- Job: hold one end of an insulating rail off a core clamp in a dry-type transformer. The rail steadies the terminal bars.
- Datum: the rail's upright back face. The clamp's flat steel web lies parallel to it, 198 mm behind.
- The rail has two 13.5 mm holes, 20 mm above and below its mid-height. Washers 29 mm across bear on the bracket from behind.
- Room: 70 mm above and below mid-height. Away from the rail's middle, another part starts 50 mm from the holes.
- Load: in a short circuit a bar pushes along the rail. Two brackets share it: 1700 N × 920 / 1270 / 2 = 616 N each. Count on no help from the opposing bar.
- At one bracket an alarm cable bundle, 9.6 mm thick, crosses from web to rail near the top edge and needs two cable ties.
- Indoors, in warm air near the windings.
- Eight per transformer, 800 a year, for both ends of the rails.

The bracket must bridge 198 mm and resist a sideways push of 616 N at the rail.

It is an angle of 8 mm mild steel, laser cut, bent once and welded to the clamp's web. As a cantilever, its 80 mm high leg sees 616 N × 198 mm = 122 N·m. At the weld that is 122 N·m / 853 mm³ = 143 MPa. A 6 mm plate would reach 254 MPa, above the 235 MPa yield.

The flange is 70 mm wide. It reaches 42 mm outward from the holes, inside the 50 mm limit, and 28 mm inward. The bend begins 24 mm from the hole line, so the 29 mm washers seat on flat metal.

Two 8 mm holes in the leg, 60 and 130 mm behind the rail, take the cable ties. They lie 16 mm from the edge, so a tie can loop round it. Every bracket has them, so one part serves all eight places. Turned half round, it fits the other end of a rail.

The model, in FreeCAD:

```python
"""Rail bracket. Welded to the web of a clamp; its flange, on z = 0, carries an insulating rail. The holes in its leg take cable ties.
Drawn lying down: z = 0 is the rail's upright back face, and heights run along y."""

import math

import FreeCAD as App
import Part
from FreeCAD import Vector

PACKETS = ((220, 76), (200, 120), (170, 160), (130, 190), (80, 216))  # strip width and stack
STRAP_T = 5
LINER_T = 1
CLAMP_T = 8
CLAMP_R = 10
TIE_HOLE = 8
TIE_HOLE_IN = 16
BRACKET_TIES = (130, 60)
LAP_PITCH = 40
BOARD_Y = 320
STANDOFF_H, STANDOFF_FLANGE, STANDOFF_SET = 80, 70, 42
CLEAR = {4: 4.5, 6: 7, 8: 9, 10: 11, 12: 13.5, 16: 18, 20: 22, 30: 33}
CORE_STACK = PACKETS[-1][1]
CLAMP_Y = CORE_STACK / 2 + LINER_T + STRAP_T
BOTH = (-1, 1)
PAIR = [(0, s * LAP_PITCH / 2) for s in BOTH]

leg = STANDOFF_SET - CLAMP_T / 2
tip = STANDOFF_SET - STANDOFF_FLANGE
foot = CLAMP_Y + CLAMP_T - BOARD_Y
side = -STANDOFF_H / 2

# Both arcs of the bend share one centre
outer_r = CLAMP_R + CLAMP_T
bend = Vector(STANDOFF_SET - outer_r, side, -outer_r)
diagonal = Vector(math.sqrt(0.5), 0, math.sqrt(0.5))

a = Vector(tip, side, 0)
b = bend + Vector(0, 0, outer_r)
c = bend + Vector(outer_r, 0, 0)
d = Vector(STANDOFF_SET, side, foot)
e = Vector(STANDOFF_SET - CLAMP_T, side, foot)
f = bend + Vector(CLAMP_R, 0, 0)
g = bend + Vector(0, 0, CLAMP_R)
h = Vector(tip, side, -CLAMP_T)

section = Part.Wire([
    Part.LineSegment(a, b).toShape(),
    Part.Arc(b, bend + diagonal * outer_r, c).toShape(),
    Part.LineSegment(c, d).toShape(),
    Part.LineSegment(d, e).toShape(),
    Part.LineSegment(e, f).toShape(),
    Part.Arc(f, bend + diagonal * CLAMP_R, g).toShape(),
    Part.LineSegment(g, h).toShape(),
    Part.LineSegment(h, a).toShape(),
])
part = Part.Face(section).extrude(Vector(0, STANDOFF_H, 0))

holes = [
    Part.makeCylinder(CLEAR[12] / 2, 3 * CLAMP_T, Vector(x, y, -2 * CLAMP_T))
    for x, y in PAIR
]
holes += [
    Part.makeCylinder(
        TIE_HOLE / 2,
        2 * CLAMP_T,
        Vector(leg - CLAMP_T, STANDOFF_H / 2 - TIE_HOLE_IN, -back),
        Vector(1, 0, 0),
    )
    for back in BRACKET_TIES
]

result = part.cut(holes)
Part.show(result)
```
